This piece is the chassis of a walking toy's left foot. Positions are from the floor, the toy's middle plane and the ankle line.
- Two 2 mm axles, 7 mm high, lie 29 mm behind and 23 mm ahead. They are laid in from above.
- Wheels of 14 mm by 5 mm stand 10 to 15 and 33 to 38 mm off the middle. The rear ones have rubber tyres, which must not rub.
- A ratchet of 5 mm radius turns on the rear axle, 23 mm off the middle.
- Three 2 mm pins, with knurls that stand 0.1 mm proud where they are held, are pressed in across the foot, centred 23 mm off the middle: ankle (25 high), link (25 high, 12 behind) and pawl (17 high, 23.4 behind).
- The leg straddles the ankle with a 4 mm gap. The link is 2.8 mm thick and the pawl 2 mm.
- A steel plate lies at 8.1 mm. The upper shell's rim is at 8.5 mm, with screw bosses at (36, 12 behind) and (23, 34 ahead).
- Load: 14 N at the ankle, 12 N at the link, and sideways knocks.
- One side slide at most in the mould. 60,000 a year.

All pivots of the foot must keep their distances, so one ABS moulding carries them all. The three pin holes run the same way and share the one slide that is allowed. They measure 1.98 mm, for a press fit; the knurls hold the pins, in the ankle lug and in the outer cheek.

The floor is 1.5 mm thick and 1.5 mm above the ground, with windows for the wheels. The axles drop into open slots 2.16 mm wide, in four posts close beside the wheels, and the steel plate closes the slots. Pockets in the heel wall leave the tyres 1.3 mm of room. Sideways the axle has 0.3 mm of end play each way between the posts and the wheels. Windows with only the same 0.3 mm beside the tyres' outer flanks would let them rub, so both rear windows are 0.4 mm wider on the side away from the posts. That makes 0.7 mm, of which the end play leaves at least 0.4 mm.

The ankle lug must fit the leg's 4 mm gap, so it is slender: 4.1 mm at the root, and about 3.6 mm at the pin with its draft. Two ribs of 1.2 mm run across the sole and climb its flanks to about 18 mm. That cuts its free height below the pin from 22 mm to 7 mm, which is what sideways knocks bend.

Two cheeks, 3 mm apart at the root, hold link and pawl. Screw heads sink into recesses from below. The 2.6 mm screws in their 2.8 mm holes place the upper shell to 0.1 mm; the lip at the rim leaves it about 1 mm of play in all, and only covers the seam.

The model, in CadQuery:

```python
"""Left sole."""

import math
import cadquery as cq

WALL = 1.5
FINE_DRAFT = 0.6  # ribs, bosses and bores
END_DRAFT = 1.0  # the screws' recesses and the towers round them
ANKLE_Z = 25
LEG_X = 23
LINK_Y = -12  # levelling link, behind the leg's pivots
CLEAR_D = 2.8
WELL_D = 5.7
WELL_WALL = 1.1
FOOT = (8.5, 1.5, 54.5, -39.5, 36, 52, 8.5, 39, 8, 11)
FOOT_WIDEST_Y = -11
SOLE_Z = 1.5
WHEEL_D = 14
WHEEL_W = 5
WHEEL_X = (10, 33)
AXLE_Y = (-29, 23)
TYRE_ROOM = 1.3
TYRE_SIDE = 0.4  # more width for the rear windows, away from the posts: the axle's end play takes 0.3
PAWL_AT = (5.6, 10)
FOOT_SCREWS = [(36, -12), (23, 34)]
BALLAST_Z = 8.1
CHEEK_GAP = 3
CHEEK_OUT = 3.4
PIN_D = 2
BRACE_Y, BRACE_T, BRACE_REACH, BRACE_TOP = 2.5, 1.2, 8, 18.5  # ribs across the sole, which brace the ankle lug
AXLE_Z = WHEEL_D / 2


def tan(degrees):
    return math.tan(math.radians(degrees))


def between(x0, x1, y0, y1):
    return [(x0, y0), (x1, y0), (x1, y1), (x0, y1)]


def around(x, y, wide, high):
    return between(x - wide / 2, x + wide / 2, y - high / 2, y + high / 2)


def outline(points, inset=0.0, z=0.0):
    """A counterclockwise polygon, moved in by inset; a third number is a corner's radius."""
    corners, wire = [cq.Vector(p[0], p[1], z) for p in points], []
    for k, corner in enumerate(corners):
        come = (corner - corners[k - 1]).normalized()
        go = (corners[(k + 1) % len(corners)] - corner).normalized()
        turn = math.atan2(come.cross(go).z, come.dot(go))
        corner = corner + cq.Vector(0, 0, 1).cross(come + go) * (inset / (1 + come.dot(go)))
        r = points[k][2] if len(points[k]) > 2 else 0
        r = r and max(r - inset * math.copysign(1, turn), 0.3)
        reach = r * math.tan(abs(turn) / 2)
        crown = corner + (go - come).normalized() * (r / math.cos(turn / 2) - r) if r else None
        wire.append((corner - come * reach, crown, corner + go * reach))
    edges = []
    for (start, crown, end), following in zip(wire, wire[1:] + wire[:1]):
        if crown is not None:
            edges.append(cq.Edge.makeThreePointArc(start, crown, end))
        if (following[0] - end).Length > 1e-6:
            edges.append(cq.Edge.makeLine(end, following[0]))
    return cq.Wire.assembleEdges(edges)


def prism(points, z0, z1, taper=0.0, inset=0.0):
    """The outline at z0, drawn to z1 and narrowing on the way by taper (negative: widening)."""
    base = outline(points, inset, z0)
    if taper:
        end = outline(points, inset + abs(z1 - z0) * tan(taper), z1)
        sections = [base, end] if z1 > z0 else [end, base]
        return cq.Workplane(obj=cq.Solid.makeLoft(sections, True))
    return cq.Workplane(obj=cq.Solid.extrudeLinear(base, [], cq.Vector(0, 0, z1 - z0)))


def post(at, z0, z1, d, flare=FINE_DRAFT):
    """A round pin or bore along Z: d across at z0, and widening toward z1 by flare (negative: narrowing)."""
    base, way, high = cq.Vector(at[0], at[1], z0), cq.Vector(0, 0, math.copysign(1, z1 - z0)), abs(z1 - z0)
    if flare:
        return cq.Workplane(obj=cq.Solid.makeCone(d / 2, d / 2 + high * tan(flare), high, base, way))
    return cq.Workplane(obj=cq.Solid.makeCylinder(d / 2, high, base, way))


def crosswise(points, x0, x1):
    """A prism along X, from an outline in Y and Z."""
    solid = cq.Solid.extrudeLinear(outline(points), [], cq.Vector(0, 0, x1 - x0))
    return cq.Workplane(obj=solid.moved(cq.Location(cq.Plane((x0, 0, 0), (0, 1, 0), (1, 0, 0)))))


def foot_plan(row):
    _, inner, outer, heel, narrow, toe, toe_inner, toe_outer, heel_r, toe_r = row
    return [(inner, heel, heel_r * 0.75), (outer, heel, heel_r), (outer, FOOT_WIDEST_Y, 16), (toe_outer + 1.2, narrow, 16),
            (toe_outer, toe, toe_r), (toe_inner, toe, toe_r), (inner, FOOT_WIDEST_Y, 60)]


def foot_pins():
    """Ankle, link and pawl, as (y, z)."""
    return [(0, ANKLE_Z), (LINK_Y, ANKLE_Z), (AXLE_Y[0] + PAWL_AT[0], AXLE_Z + PAWL_AT[1])]


def sole_room():
    room = prism(foot_plan(FOOT), SOLE_Z + WALL, FOOT[0] + 2, taper=-FINE_DRAFT, inset=WALL + 1.8)
    for at in FOOT_SCREWS:
        room = room.cut(post(at, BALLAST_Z, 0, WELL_D + 2 * WELL_WALL, END_DRAFT))
    return room


def tyre_rooms():
    """Pockets in the heel's wall, and gaps in the lip above them."""
    rooms = []
    for x in WHEEL_X:
        for more, z in ((0, SOLE_Z + WALL), (1.4, FOOT[0])):
            pocket = around(x + WHEEL_W / 2, AXLE_Y[0], WHEEL_W + 0.6 + more, WHEEL_D + 2 * TYRE_ROOM + more)
            rooms.append(prism(pocket, z, FOOT[0] + 2, taper=-FINE_DRAFT))
    return rooms


def make_right_sole():
    floor, rim = SOLE_Z + WALL - 0.5, FOOT[0]
    bearings = [WHEEL_X[0] + WHEEL_W + 1, WHEEL_X[1] - 1]
    cheek_side = crosswise(
        [(-26.5, 0), (-7.8, 0), (-7.8, ANKLE_Z + 3.6, 3), (-15.5, ANKLE_Z + 3.6, 3), (-26.3, 20.5, 3)], 0, 60
    ).cut(crosswise([(-7.8, 0), (-7, 0), (-7, 30), (-8.3, 30)], 0, 60))
    lug_side = crosswise([(-5, 0), (5, 0), (3.6, ANKLE_Z + 3.6, 3.4), (-3.6, ANKLE_Z + 3.6, 3.4)], 0, 60)
    gusset = (
        cq.Workplane("XZ", origin=(LEG_X, 5, 0))
        .polyline([(BRACE_REACH, 7), (BRACE_REACH, BALLAST_Z), (1.5, BRACE_TOP),
                   (-1.5, BRACE_TOP), (-BRACE_REACH, BALLAST_Z), (-BRACE_REACH, 7)])
        .close()
        .extrude(10)
    )
    brace_side = gusset.union(prism(foot_plan(FOOT), floor, BALLAST_Z - 0.1, inset=WALL))

    sole = prism(foot_plan(FOOT), rim, SOLE_Z, taper=2).faces("<Z").edges().fillet(1)
    sole = sole.union(prism(foot_plan(FOOT), rim - 0.5, rim + 1, taper=12, inset=WALL + 0.7))  # lip inside the foot
    for room in [sole_room(), *tyre_rooms()]:
        sole = sole.cut(room)

    # axle bearings
    for x in bearings:
        for y in AXLE_Y:
            sole = sole.union(prism(around(x, y, 1.4, 9), floor, BALLAST_Z, taper=FINE_DRAFT))

    for x0, x1 in ((CHEEK_GAP / 2, CHEEK_OUT), (-CHEEK_OUT, -CHEEK_GAP / 2)):
        cheek = prism(between(LEG_X + x0, LEG_X + x1, -28, -6), floor, 30, taper=FINE_DRAFT)
        sole = sole.union(cheek.intersect(cheek_side))
    sole = sole.union(prism(around(LEG_X, 0, 4.1, 12), floor, 30, taper=FINE_DRAFT).intersect(lug_side))  # ankle lug
    for way in (1, -1):
        brace = prism(around(LEG_X, way * BRACE_Y, 70, BRACE_T), floor, 20, taper=FINE_DRAFT)
        sole = sole.union(brace.intersect(brace_side))

    for x in bearings:
        for y in AXLE_Y:
            slot = [(y - 1.08, 12), (y - 1.08, AXLE_Z - 1.08, 1.05), (y + 1.08, AXLE_Z - 1.08, 1.05), (y + 1.08, 12)]
            sole = sole.cut(crosswise(slot, x - 1, x + 1))

    # windows for the wheels
    for x, way in zip(WHEEL_X, (-1, 1)):
        for y, more in zip(AXLE_Y, (TYRE_SIDE, 0)):
            window = around(x + (WHEEL_W + way * more) / 2, y, WHEEL_W + 0.6 + more, WHEEL_D - 0.8)
            sole = sole.cut(prism(window, 0, floor + 1))
    sole = sole.cut(prism(around(LEG_X, AXLE_Y[0], CHEEK_GAP, 8), 0, floor + 1))  # under the ratchet

    for at in FOOT_SCREWS:
        sole = sole.cut(post(at, BALLAST_Z - WALL, 0, WELL_D, END_DRAFT))
        sole = sole.cut(post(at, 5, 10, CLEAR_D, 0))
    for y, z in foot_pins():
        sole = sole.cut(cq.Solid.makeCylinder(PIN_D / 2 - 0.01, 10, cq.Vector(LEG_X - 5, y, z), cq.Vector(1, 0, 0)))
    return sole


result = make_right_sole().mirror("YZ")
```
